A carving machine stands on a welded bed with four legs. One cross member joins the two legs at each end.

- The legs are 203.2 mm square, their corners rounded to 10 mm, with their inner faces 1,093.6 mm apart. The member lies flush with their outer end faces.
- Its top is 407.6 mm above the floor. At the front, two rail bearers, 76.2 mm wide and 50.8 mm high, butt against its inner face with their tops level with it, 217 mm each side of the middle.
- A sheet panel closes the front below it. The panel's top edge is 255.2 mm above the floor.
- Each bearer brings up to 500 N down. Sideways starts of the carving head put about 265 N m into each leg joint.
- The bed is not machined after welding. The pads of the tailstock rails, 38.1 mm wide, run along the bearers and across the front member's top, levelled on 3 mm of epoxy.
- 200 a year, the same piece front and rear.

The beam has two jobs: to carry the front ends of the rail bearers, and to keep the legs square when the head starts and stops sideways. The second asks for depth at the joint.

I take S235 rectangular tube, 76.2 x 152.4 x 4.76 mm, standing on edge. It fills the height from the panel to the bearers' tops. Its second moment of area is 5.9 million mm⁴, over five times that of a 76.2 mm square tube of the same wall. The bearers add at most 500 N x 330 mm = 165 N m. Even if that met the full 265 N m from the legs, the stress would be 430,000 / 77,600 = 5.5 MPa, so stiffness decides, not strength.

The tube is sawn square to 1,093.6 mm and welded all round. Along the flush outer face the leg's rounded corner curves away from the sawn end, by 1.5 mm at the inside of the tube's wall and 10 mm at its outside, so the weld there fills that groove. At the front, the bearers' top walls meet this tube's own rounded corner and leave the same groove; it is filled too, and the weld ground level with the tops, as the rail pads cross it. The tube has no holes: every neighbour in the frame is welded to it, and nothing needs a machined seat, as the epoxy levels the rail pads.

The part in OpenSCAD (millimetres):

```openscad
// End beam, centred on the origin: x along its length, z up. The origin lies 331.4 mm above the floor.

$fn = 96;

wall = 4.76;  // tube walls
tube_r = 10;
bed_w = 1500;
leg = 203.2;  // inch stock
tube = 76.2;
deep_tube = 152.4;
eps = 1;

end_beam = [bed_w - 2 * leg, tube, deep_tube];

module rectangle_rounded(w, h, r) {
    offset(r = r)
        square([w - 2 * r, h - 2 * r], center = true);
}

// A tube along x, its section w along y and h along z.
module tube_x(size, wall) {
    rotate([90, 0, 90])
        difference() {
            linear_extrude(height = size.x, center = true)
                rectangle_rounded(size.y, size.z, tube_r);
            linear_extrude(height = size.x + 2 * eps, center = true)
                rectangle_rounded(size.y - 2 * wall, size.z - 2 * wall, tube_r - wall);
        }
}

tube_x(end_beam, wall);
```
